Make 1,500 guards a year for the lower end of a robot's rotary nut, which turns in the open where hands and cables may come near. With z = 0 at the flat face it hangs from (48 mm bore, free only up to z 3, where the nut's bearing sits, and three M3 threads on a 56 mm circle), the nut is 39.5 mm across and reaches down to z −29, and a 20 mm shaft turns and slides through it. At the top of the stroke a collar with a urethane washer, 21 mm inside and 32 mm outside, waits at z −36, and in an overrun it must land on the guard with the lift's full 390 N.

The guard is also the lift's upper end stop, so it needs a firm floor as well as a thin wall. It is turned from 6061 bar and anodised blue.

The bore is 42 mm, which leaves 1.25 mm round the turning nut, and its floor lies at z −30, 1 mm under the nut's end. The floor is 5 mm thick with a 22 mm hole for the shaft, so the washer lands on solid metal at z −35 after 1 mm of overrun. The blow pushes the sleeve up against its seat, and the screws do not carry it.

The body is 48 mm across, with a 3 mm wall. A flange 64 mm wide and 2 mm thick takes the three M3 screws, and a short spigot of 47.8 mm centres the sleeve in the bore above.

The model, in build123d:

```python
"""Nut sleeve."""

import math
from build123d import *

LEAD_IN = 0.5
CLEAR = {3: 3.4, 4: 4.5, 5: 5.5, 6: 6.6, 8: 9}


def polar(radius, angle, centre=(0, 0)):
    return centre[0] + radius * math.cos(math.radians(angle)), centre[1] + radius * math.sin(math.radians(angle))


def bolt_circle(d, count, start=0, centre=(0, 0)):
    return [polar(d / 2, start + 360 * k / count, centre) for k in range(count)]


QUILL_D = 20
NUT_D = 48
NUT_FLANGE = 64
NUT_PCD = 56
NUT_CORE = 39.5
ADAPTER_BOTTOM = 197
SLEEVE_D, SLEEVE_BOTTOM, SLEEVE_FLANGE = 48, 162, 2
CUT = Mode.SUBTRACT


def rounds(plane, points, d, depth, mode=CUT):
    """Round holes or studs from the plane; a negative depth goes against its normal."""
    with BuildSketch(plane) as circles:
        with Locations(*points):
            Circle(d / 2)
    extrude(circles.sketch, abs(depth), dir=plane.z_dir * depth, mode=mode)


def broken(corners):
    """A turned profile of (radius, z); a third number chamfers that corner."""
    points = []
    for k, (r, z, *edge) in enumerate(corners):
        for other in (corners[k - 1], corners[(k + 1) % len(corners)]) if edge else ():
            share = edge[0] / math.dist((r, z), other[:2])
            points.append((r + (other[0] - r) * share, z + (other[1] - z) * share))
        points += [] if edge else [(r, z)]
    return points


def turned(corners, mode=Mode.ADD):
    with BuildSketch(Plane.XZ) as section:
        Polygon(*broken(corners), align=None)
    revolve(section.sketch, Axis.Z, mode=mode)


SLEEVE_SCREWS = bolt_circle(NUT_PCD, 3, 30)
SLEEVE_LOW = SLEEVE_BOTTOM - ADAPTER_BOTTOM
SLEEVE_PROFILE = [(QUILL_D / 2 + 1, SLEEVE_LOW, LEAD_IN), (SLEEVE_D / 2, SLEEVE_LOW, 1), (SLEEVE_D / 2, -SLEEVE_FLANGE), (NUT_FLANGE / 2, -SLEEVE_FLANGE, 0.3), (NUT_FLANGE / 2, 0, 0.3), (NUT_D / 2 - 0.1, 0),
                  (NUT_D / 2 - 0.1, 2, LEAD_IN), (NUT_CORE / 2 + 1.25, 2, LEAD_IN), (NUT_CORE / 2 + 1.25, SLEEVE_LOW + 5), (QUILL_D / 2 + 1, SLEEVE_LOW + 5)]

with BuildPart() as sleeve:
    turned(SLEEVE_PROFILE)
    rounds(Plane.XY, SLEEVE_SCREWS, CLEAR[3], -SLEEVE_FLANGE)

result = sleeve.part
```
